A rigid cup holds the stump inside a prosthetic forearm; 500 are needed a year, each to a different wearer's cast. Measured from the stump's tip, the reference stump is an oval of 45 × 38 mm at 29 mm and 58 × 50 mm at 65 mm; two electrodes, 27 × 18 × 10 mm, sit on the long axis at 36 mm with their faces 21.6 mm from the centre line and leaning 6° with the stump's taper, and a battery ends 9 mm before the tip. A soft brim's skirt slips over the cup from 60 to 93 mm, with a bore tapering from 66.2 to 65.5 mm, and four M3 screws enter threaded inserts at 67 mm, 40° either side of the short axis on both faces, each loaded with up to 220 N along the arm. The inserts, 4 × 6 mm, also pin the skirt, and end at the inside of the forearm's wall, 35.3 mm from the centre line. On one short-axis face the mouth is cut back slantwise at the elbow, to 83 mm.

No two casts are alike, so a mould is out: the cup is printed in PETG, standing on its closed end.

The inside follows the oval stump, which stops the cup from turning on it. Toward the mouth the outside is round, 66 mm across, to suit the skirt. The difference puts the thickest wall near the short axis, and the screws are there: about 6 mm of wall takes a 4 mm hole for each insert. The holes are drilled in a jig.

A boss round each insert, 10 mm across and 2.2 mm high, passes through the skirt and pins it. Without the boss only 3.7 mm of the insert would lie in the cup, and the rest in the soft skirt. 220 N on 4 × 3.7 mm is 15 MPa, but the forearm's wall pushes 4.2 mm outside the middle of that length, and the tilt adds 6 × 220 × 4.2 / (4 × 3.7²) = 101 MPa. PETG yields at about 50 MPa, so the inserts would tip in their holes. With all 6 mm held and the push at the boss's face, the peak is 9 + 28 = 37 MPa. The screws must stay tight: on a loose one the wall would push at its own middle, 1.5 mm further out, and the peak would be 9 + 41 = 50 MPa.

The bosses' tops are rounded and tapered like the forearm's wall and stay 0.1 mm inside it, so that the cup slides in; the screws draw the wall onto them. In the print their undersides need a little support. The skirt's designer is asked for holes of 10.4 mm. These leave 2.8 mm of skirt on the hand's side, which takes the pull on the brim, and the skirt's designer has that strip to check. The skirt is stretched by about 3% to pass over the bosses.

In the lowest 30 mm the wall is 2.5 to 3 mm. At the sides of the mouth it thins to 1.2 mm, where the skirt backs it.

The two windows are 27.4 × 18.4 mm, 0.2 mm clear of the electrodes all round. The stump's room is wider there than the electrodes' faces, so these press into the skin.

The model, in build123d:

```python
"""Inner socket. X runs along the arm toward the hand, with the stump's tip at x = -140.5; the oval's long axis lies along Y."""

import cmath
import math
from build123d import *

Y = Vector(0, 1, 0)
Z = Vector(0, 0, 1)
SHELL_LINE = [(-21, 24.1), (-40, 25.4), (-62, 26.6), (-85, 27.7), (-104, 29.2), (-120, 31), (-138, 33.1), (-162, 35.8), (-190, 37.8), (-215, 38.5), (-236, 38.9)]
SHELL_WALL = 3
SOCKET_END = -234
SOCKET_LINE = [(-138, 5, 5), (-139.5, 10, 9), (-143, 14.5, 13), (-152, 21, 18.5), (-170, 25, 22), (-186, 28, 25), (-195, 31, 29.5), (-203, 33, 33), (SOCKET_END, 32.7, 32.7)]
SOCKET_ROOM = [(-140.5, 3, 3), (-142, 8.5, 7.5), (-146, 14, 12), (-153, 18.5, 16), (-170, 22.3, 19), (-188, 25, 21.5), (-206, 29, 25), (-222, 31, 27.5), (SOCKET_END - 1, 31.5, 29)]
SOCKET_BRIM = [(-240, -45), (-244, -28), (-259, -15), (-267, -2), (-259, 10), (-240, 19), (-224, 32), (-218, 45)]
SOCKET_SCREWS, SOCKET_INSERT = [(-208, a) for a in (40, 140, -140, -40)], (4, 6)
SOCKET_BOSS = (10, 0.1)  # d, and how far its top stays inside the forearm's wall
ELECTRODE, ELECTRODE_SEAT = (27, 18, 10), (-177, 21.6, 6)  # x, radius, lean


def xy(point):
    return point.real, point.imag


def belt(circles):
    """The face inside a belt laid anticlockwise round circles (x, y, r); r < 0 is hollow, r = 0 a corner."""
    centres, runs, edges = [complex(x, y) for x, y, _ in circles], [], []
    for k, (a, b) in enumerate(zip(centres, centres[1:] + centres[:1])):
        lean = math.acos((circles[k][2] - circles[(k + 1) % len(circles)][2]) / abs(b - a))
        runs.append(cmath.exp(1j * (cmath.phase(b - a) - lean)))
    for k, (c, (_, _, r)) in enumerate(zip(centres, circles)):
        n, way = (k + 1) % len(circles), math.copysign(1, r)
        turn = (way * cmath.phase(runs[k] / runs[k - 1])) % math.tau
        if r and turn > 1e-6:
            edges.append(Edge.make_three_point_arc(*(xy(c + r * runs[k - 1] * cmath.exp(1j * way * turn * t)) for t in (0, 0.5, 1))))
        edges.append(Edge.make_line(xy(c + r * runs[k]), xy(centres[n] + circles[n][2] * runs[k])))
    return Face(Wire(edges))


def outline(corners):
    """The face of an anticlockwise polygon (x, y, corner radius)."""
    points, circles = [complex(*c[:2]) for c in corners], []
    for k, p in enumerate(points):
        a, b = p - points[k - 1], points[(k + 1) % len(points)] - p
        turn = cmath.phase(b / a)
        r = math.copysign(corners[k][2] if len(corners[k]) > 2 else 0, turn)
        circles.append((*xy(p + a / abs(a) * (1j * r - r * math.tan(turn / 2))), r))
    return belt(circles)


def box(x0, x1, y0, y1, radius=0):
    return outline([(x0, y0, radius), (x1, y0, radius), (x1, y1, radius), (x0, y1, radius)])


def disc(x, y, radius):
    return Face(Wire.make_circle(radius, Plane((x, y, 0))))


def across(sketch, y0, y1, mode=Mode.ADD, taper=0):
    """Extrudes a side profile (x, z) from y0 to y1."""
    return prism(Plane.XZ.offset(-y0) * sketch, Y * (y1 - y0), mode, taper)


def prism(face, way, mode, taper):
    face = face if face.normal_at().dot(way) > 0 else -face
    return extrude(face, amount=way.length, taper=taper, mode=mode)


def turned(profile, mode=Mode.ADD):
    """Revolves a profile (x, radius) about X."""
    return revolve(Face(Wire.make_polygon(profile)), Axis.X, mode=mode)


def hole(at, along, d, depth, **more):
    """A drilled hole; more: tap, tap_depth, pitch, ream, ream_depth, countersink, flat."""
    return dict(at=tuple(Vector(at)), along=tuple(Vector(along)), d=d, depth=depth, **more)


def drill(holes):
    for h in holes:
        r, sized = h["d"] / 2, h.get("tap", h.get("ream", 0)) / 2
        length = h.get("tap_depth", h.get("ream_depth", h["depth"]))
        steps = [(-0.5, sized), (length, sized), (length, r)] if sized else [(-0.5, r)]
        if "countersink" in h:
            steps = [(-0.5, h["countersink"] / 2), (0, h["countersink"] / 2), (h["countersink"] / 2 - steps[0][1], steps[0][1]), *steps[1:]]
        steps += [(h["depth"], r), (h["depth"] + (0 if h.get("flat") else 0.6 * r), 0)]
        place = aimed(h["at"], h["along"])
        revolve(place * Face(Wire.make_polygon([(-0.5, 0), *dict.fromkeys(steps)])), Axis(h["at"], h["along"]), mode=Mode.SUBTRACT)


def aimed(at, along):
    """A place whose X runs along a direction."""
    return facing(at, along) * Rot(0, -90, 0)


def facing(at, along):
    """A place whose Z runs along a direction."""
    return Location(Plane(Vector(at), z_dir=Vector(along)))


def point(frame, *p):
    return (frame * Pos(*p)).position


def way(frame, v):
    return point(frame, v) - frame.position


def moved(frame, holes):
    return [dict(h, at=tuple(point(frame, h["at"])), along=tuple(way(frame, h["along"]))) for h in holes]


def arch(half, high, power, lean=0.0):
    """Thirteen evenly spaced points over half a superellipse, whose sides lean in for draft, and its length."""
    fine = []
    for k in range(401):
        t = k * math.pi / 400
        rise = abs(math.sin(t)) ** (2 / power) if 0 < k < 400 else 0
        fine.append(complex((half - lean * rise) * math.copysign(abs(math.cos(t)) ** (2 / power), math.cos(t)), high * rise))
    run = [0]
    for a, b in zip(fine, fine[1:]):
        run.append(run[-1] + abs(b - a))
    points = [fine[0]]
    for k in range(1, 12):
        i = max(j for j, s in enumerate(run) if s <= run[-1] * k / 12)
        points.append(fine[i] + (fine[i + 1] - fine[i]) * (run[-1] * k / 12 - run[i]) / (run[i + 1] - run[i]))
    return [*points, fine[-1]], run[-1]


def section(origin, side, up, half, highs, power, draft=0.0):
    """A closed section about origin: half wide along side, and one arch for each of highs along up; one arch is closed by its chord."""
    edges = []
    for high in highs:
        lean = math.tan(math.radians(draft)) * abs(high)
        points, run = arch(half, high, power, lean)
        ends = [(side * -lean + up * (turn * high)).normalized() * (run / 12) for turn in (1, -1)]
        edges.append(Edge.make_spline([origin + side * p.real + up * p.imag for p in points], ends, parameters=list(range(13)), scale=False))
    if len(edges) == 1:
        return Wire([*edges, Edge.make_line(origin - side * half, origin + side * half)])
    return Wire([edge.trim(t, t + 0.5) for edge, starts in zip(edges, ((0, 0.5), (0.5, 0))) for t in starts])


def even(rows, count, steps=None):
    """Rows at even steps, on curves that pass through the given ones and never overshoot them."""
    steps = steps or [math.hypot(b[0] - a[0], max(abs(v - u) for u, v in zip(a[1:5], b[1:5]))) for a, b in zip(rows, rows[1:])]
    rates = [[(v - u) / h for u, v in zip(a, b)] for a, b, h in zip(rows, rows[1:], steps)]
    slopes = [rates[0], *([2 * p * q / (p + q) if p * q > 0 else 0 for p, q in zip(a, b)] for a, b in zip(rates, rates[1:])), rates[-1]]
    out = []
    for i in range(count):
        s, k = i * sum(steps) / (count - 1), 0
        while k < len(steps) - 1 and s > steps[k]:
            s, k = s - steps[k], k + 1
        t, h = s / steps[k], steps[k]
        out.append([(1 + 2 * t) * (1 - t) ** 2 * a + t * (1 - t) ** 2 * h * p + t * t * (3 - 2 * t) * b + t * t * (t - 1) * h * q for a, b, p, q in zip(rows[k], rows[k + 1], slopes[k], slopes[k + 1])])
    return out


def socket_body(rows):
    return Solid.make_loft([section(Vector(x, 0, 0), Y, Z, half, [high, -high], 2) for x, half, high in even(rows, 40)])


def shell_radius(x):
    return next(r0 + (r1 - r0) * (x - x0) / (x1 - x0) for (x0, r0), (x1, r1) in zip(SHELL_LINE, SHELL_LINE[1:]) if x >= x1)


ELECTRODES = [Rot(turn, 0, 0) * Pos(ELECTRODE_SEAT[0], 0, ELECTRODE_SEAT[1]) * Rot(0, ELECTRODE_SEAT[2], 0) for turn in (90, -90)]


def brim(line):
    """All that lies beyond a line (x, z) at the elbow."""
    edges = [Edge.make_spline([Vector(p) for p in line]), *Wire.make_polygon([line[-1], (-300, line[-1][1]), (-300, line[0][1]), line[0]], close=False).edges()]
    return Face(Wire(edges))


SOCKET_PLACES = [Rot(turn, 0, 0) * Pos(x, 0, shell_radius(x)) for x, turn in SOCKET_SCREWS]
SOCKET_HOLES = [h for p in SOCKET_PLACES for h in moved(p, [hole((0, 0, -SHELL_WALL), -Z, SOCKET_INSERT[0], SOCKET_INSERT[1] + 0.4)])]

# Each boss holds the whole of its insert, and passes through the skirt; its top follows the forearm's wall
with BuildPart() as bosses:
    for p in SOCKET_PLACES:
        prism(p * Pos(0, 0, -SHELL_WALL - 4.3) * disc(0, 0, SOCKET_BOSS[0] / 2), way(p, Z * 5), Mode.ADD, 0)
    ends = [SOCKET_SCREWS[0][0] + side * 6 for side in (-1, 1)]
    turned([(ends[0], 0), *((x, shell_radius(x) - SHELL_WALL - SOCKET_BOSS[1]) for x in ends), (ends[1], 0)], Mode.INTERSECT)

with BuildPart() as part:
    add(socket_body(SOCKET_LINE))
    add(bosses.part)
    add(socket_body(SOCKET_ROOM), mode=Mode.SUBTRACT)
    across(brim(SOCKET_BRIM), -50, 50, Mode.SUBTRACT)
    for p in ELECTRODES:
        extrude(p * Pos(0, 0, -4) * box(-ELECTRODE[0] / 2 - 0.2, ELECTRODE[0] / 2 + 0.2, -ELECTRODE[1] / 2 - 0.2, ELECTRODE[1] / 2 + 0.2, 3.2), amount=16, mode=Mode.SUBTRACT)
    drill(SOCKET_HOLES)

result = part.part
```
